Please design the insulating body of a 25 kV well that passes through an oil tank's wall. Heights are from the copper stud's inner contact face, positive toward the mouth.

- Stud: barrel 14.2 mm across, from 0 to −38.8, with two locking grooves and 20 mm of knurl between them. Both end faces must stand clear of the body.
- Insert cavity, the IEEE 386 interface of a 200 A bushing well: mouth 44.3 mm at +53.2, 73 mm deep; centre boss 23.7 mm at its top; both tapered 2.6 degrees a side.
- Tank wall: outer face at +21.2, hole 64.3 to 65 mm; the body enters from outside.
- Gasket against the wall: 80.5 × 71 × 4.8 mm, to be squeezed about a quarter.
- Earthed clamp: bore 72 mm, recess 92.6 mm, seated at +35.2, pressing with 7.5 kN.

It sees hot oil at 1 bar, a 125 kV impulse, 890 N of outward pull on the stud and 20 N·m of torque. We need 100,000 a year.

The body must insulate, seal and hold the stud, so I mould it round the copper in one piece. Filled epoxy suits this: it expands about as copper does. Transfer moulding in a straight-pull tool fits the volume, and every deep face has draft.

The neck is solid, at least 11 mm thick under a sprayed semiconducting earth coat, so no gap lies in the field there. In the oil the cup thins to 2.9 to 3.7 mm, and twelve ribs tie it to hub and pilot. The pilot, 63.8 mm across, centres the body in the hole.

The gasket seat is 3.6 mm deep, which squeezes a 4.8 mm ring by 25 percent before the rim lands. Its inner land stays 0.3 mm off the wall. Twelve pockets thin the resin above the seat to 4.4 mm; the webs between them pass on the clamp's force. The boss ends 0.5 mm below the contact face and the hub 1 mm short of the other, so both joints close on copper. The stud's grooves take the pull and its knurl takes the torque; the model draws the knurl plain.

The model, in build123d:

```python
"""Body."""

from math import radians, tan
from build123d import *

THREAD_D = 9.525
OIL_END, TIP_CHAMFER = 31, 1
RELIEF_D, RELIEF_L = 7.6, 2.4  # under the 7.8 bore of a 3/8-16 UNC-2B thread: insert and nut seat on the shoulders
WELL_END, STUD_D, STUD_EDGE = 14, 14.2, 0.25  # the thread for the insert, and the moulded-in barrel
GROOVE_D, GROOVE_W, GROOVE_IN = 11.8, 3, 5.5  # near each end of the barrel: they seal it and take its pull
MOUTH_D, MOUTH_EDGE, TAPER = 44.3, 0.8, 2.6  # nominal sizes, without the standard's tolerances
CAVITY_DEPTH, SHOULDER_DEPTH, BOSS_D, TROUGH_R = 73, 53.2, 23.7, 3
SHOULDER_PROUD = 0.5  # above the boss, so that the insert bottoms on copper
LENGTH, BODY_L, CUP_L, DRAFT = 123, 91, 81, 1
CUP_D, CUP_TAPER, CUP_EDGE, LINE_DEPTH, LINE_STEP = 42.5, 3.5, 3, 63, 0.2
HUB_D, HUB_END_D = 25.5, 20
FLOOR_T, HUB_ROOT, CUP_ROOT = 3.5, 1, 3
RIBS, RIB_L, RIB_T, RIB_DRAFT = 12, 89, 1.4, 0.5
SHANK_D, SHANK_L = 62.5, 10  # over the ribs
RIB_SLOPE, RIB_CORNER, RIB_EDGE, RIB_ROOT = 13, 4.5, 0.5, 0.5
NECK_D, NECK_H, NECK_EDGE, FACE_D = 66.5, 18, 2.5, 60
FLANGE_D, FLANGE_H, RIM_D, RIM_EDGE, BEAD_H, BEAD_EDGE = 92.6, 14, 90.6, 0.6, 2.2, 0.25
WEBS, WEB_W, WEB_ROOT, POCKET_D = 12, 4.5, 1.2, 82.5
POCKET_DEPTH, POCKET_CORNER, SEAT_D, SEAT_DEPTH = 6, 1.5, 87, 3.6
LAND_D, LAND_GAP = 72, 0.3
PILOT_D, PILOT_L, PILOT_EDGE = 63.8, 5, 1.5
BARE_H = 4.5  # the mouth stays bare down to a fine step on the neck
Z_MOUTH = SHOULDER_DEPTH
Z_SHIELD = Z_MOUTH - BARE_H
Z_FLANGE = Z_MOUTH - NECK_H
Z_POCKET = Z_FLANGE - POCKET_DEPTH
Z_TANK = Z_FLANGE - FLANGE_H
Z_SEAT = Z_TANK + SEAT_DEPTH
Z_LAND = Z_TANK + LAND_GAP
Z_PILOT = Z_TANK - PILOT_L
Z_BOSS = -SHOULDER_PROUD
Z_LINE = Z_MOUTH - LINE_DEPTH
Z_TROUGH = Z_MOUTH - CAVITY_DEPTH
Z_FLOOR = Z_TROUGH - FLOOR_T
Z_CUP = Z_MOUTH - CUP_L
Z_RIB = Z_MOUTH - RIB_L
Z_HUB = Z_MOUTH - BODY_L
Z_TIP = Z_MOUTH - LENGTH
Z_NUT = Z_TIP + OIL_END
Z_GROOVES = [Z_HUB + GROOVE_IN, Z_BOSS - GROOVE_IN]


def lean(length, angle=DRAFT):
    return length * tan(radians(angle))


def cup_r(z):
    return CUP_D / 2 + lean(z - Z_CUP, CUP_TAPER)


def outline(*corners):
    """A face through corners (r, z); a third number rounds that corner."""
    with BuildSketch(mode=Mode.PRIVATE) as face:
        with BuildLine():
            Polyline(*[corner[:2] for corner in corners], close=True)
        make_face()
        for r, z, *radius in corners:
            if radius:
                fillet(face.vertices().sort_by_distance((r, z, 0))[0], *radius)
    return face.sketch


def make_stud():
    major, relief, barrel, groove = THREAD_D / 2, RELIEF_D / 2, STUD_D / 2, GROOVE_D / 2
    grooves = [(r, z + side * GROOVE_W / 2, STUD_EDGE)
               for z in Z_GROOVES for r, side in ((barrel, -1), (groove, -1), (groove, 1), (barrel, 1))]
    with BuildPart() as stud:
        with BuildSketch(Plane.XZ):
            add(outline(
                # terminal thread and its relief
                (0, Z_TIP), (major - TIP_CHAMFER, Z_TIP), (major, Z_TIP + TIP_CHAMFER),
                (major, Z_NUT - RELIEF_L), (relief, Z_NUT - RELIEF_L, STUD_EDGE), (relief, Z_NUT, STUD_EDGE),
                # barrel
                (barrel, Z_NUT, STUD_EDGE), *grooves, (barrel, 0, STUD_EDGE),
                # relief and thread for the insert
                (relief, 0, STUD_EDGE), (relief, RELIEF_L, STUD_EDGE), (major, RELIEF_L),
                (major, WELL_END - TIP_CHAMFER), (major - TIP_CHAMFER, WELL_END), (0, WELL_END)))
        revolve(axis=Axis.Z)
    return stud.part


def rib():
    """One rib on +X: it ties hub, cup and pilot together."""
    z_knee, knee = Z_TANK - SHANK_L, SHANK_D / 2 - lean(SHANK_L)
    with BuildPart() as blade:
        with BuildSketch(Plane.XZ):
            add(outline((HUB_END_D / 2, Z_RIB), (knee - lean(z_knee - Z_RIB, RIB_SLOPE), Z_RIB, RIB_CORNER),
                        (knee, z_knee, RIB_CORNER), (SHANK_D / 2, Z_TANK), (HUB_END_D / 2, Z_TANK)))
        extrude(amount=RIB_T / 2, both=True)
        draft(blade.faces().filter_by(Plane.XZ), Plane.XY.offset(Z_RIB), -RIB_DRAFT)
        foot = blade.edges().filter_by(Axis.X).group_by(Axis.Z)[0]
        fillet(foot, RIB_EDGE)
    return blade.part


def head():
    """Neck, pocketed flange, pilot and the upper part of the cup."""
    neck, cap, z_bead = NECK_D / 2, NECK_D / 2 - LINE_STEP, Z_TANK + BEAD_H
    with BuildPart() as top:
        with BuildSketch(Plane.XZ):
            add(outline(
                # mouth face and its rounded rim
                (0, Z_MOUTH), (FACE_D / 2, Z_MOUTH), (FACE_D / 2, Z_MOUTH - LINE_STEP),
                (cap - lean(BARE_H), Z_MOUTH - LINE_STEP, NECK_EDGE), (cap, Z_SHIELD), (neck, Z_SHIELD),
                # pockets, rim and bead
                (neck + lean(Z_SHIELD - Z_POCKET), Z_POCKET, POCKET_CORNER),
                (POCKET_D / 2 - lean(POCKET_DEPTH), Z_POCKET, POCKET_CORNER), (POCKET_D / 2, Z_FLANGE),
                (RIM_D / 2, Z_FLANGE, RIM_EDGE), (RIM_D / 2 + lean(Z_FLANGE - z_bead), z_bead),
                (FLANGE_D / 2, z_bead, BEAD_EDGE), (FLANGE_D / 2, Z_TANK, BEAD_EDGE),
                # gasket seat, its inner land and the pilot
                (SEAT_D / 2, Z_TANK, BEAD_EDGE), (SEAT_D / 2 - lean(SEAT_DEPTH), Z_SEAT, RIM_EDGE),
                (LAND_D / 2 + lean(Z_SEAT - Z_LAND), Z_SEAT, RIM_EDGE), (LAND_D / 2, Z_LAND, BEAD_EDGE),
                (PILOT_D / 2 + lean(LAND_GAP), Z_LAND, BEAD_EDGE), (PILOT_D / 2 - lean(PILOT_L), Z_PILOT, PILOT_EDGE),
                # the cup's wall is a little thicker above a fine step
                (cup_r(Z_PILOT) + LINE_STEP, Z_PILOT, CUP_ROOT), (cup_r(Z_LINE) + LINE_STEP, Z_LINE), (0, Z_LINE)))
        revolve(axis=Axis.Z)
        with BuildSketch(Plane.XY.offset(Z_POCKET - WEB_ROOT)):
            with PolarLocations((NECK_D + POCKET_D) / 4, WEBS, start_angle=180 / WEBS):
                Rectangle((POCKET_D - NECK_D) / 2 + 2 * WEB_ROOT, WEB_W)
        extrude(amount=POCKET_DEPTH + WEB_ROOT, taper=DRAFT)
        seams = top.edges(Select.NEW)
        at_neck = seams.group_by(Axis.Z)[-1].sort_by_distance((0, 0, Z_FLANGE))[:WEBS]
        fillet(seams.filter_by_position(Axis.Z, Z_SEAT, Z_FLANGE - WEB_ROOT) + at_neck, WEB_ROOT)
    return top.part


with BuildPart() as body:
    # cup, dished floor and hub
    with BuildSketch(Plane.XZ):
        add(outline((0, Z_TANK), (cup_r(Z_TANK), Z_TANK), (CUP_D / 2, Z_CUP, CUP_EDGE), (HUB_D / 2, Z_FLOOR, HUB_ROOT),
                    (HUB_D / 2 - lean(Z_FLOOR - Z_RIB), Z_RIB - RIB_ROOT - RIB_EDGE / 2), (HUB_END_D / 2, Z_HUB), (0, Z_HUB)))
    revolve(axis=Axis.Z)
    blade = rib()
    with PolarLocations(0, RIBS, start_angle=180 / RIBS):
        add(blade)
    fillet(body.edges(Select.NEW).filter_by_position(Axis.Z, Z_HUB, Z_PILOT), RIB_ROOT)
    add(head())
    # boss, trough and cone
    with BuildSketch(Plane.XZ):
        add(outline((0, Z_BOSS), (BOSS_D / 2, Z_BOSS, MOUTH_EDGE),
                    (BOSS_D / 2 + lean(Z_BOSS - Z_TROUGH, TAPER), Z_TROUGH, TROUGH_R),
                    (MOUTH_D / 2 - lean(CAVITY_DEPTH, TAPER), Z_TROUGH, TROUGH_R), (MOUTH_D / 2, Z_MOUTH), (0, Z_MOUTH)))
    revolve(axis=Axis.Z, mode=Mode.SUBTRACT)
    fillet(body.edges().group_by(Axis.Z)[-1].sort_by(SortBy.LENGTH)[0], MOUTH_EDGE)
    add(make_stud(), mode=Mode.SUBTRACT)

result = body.part
```
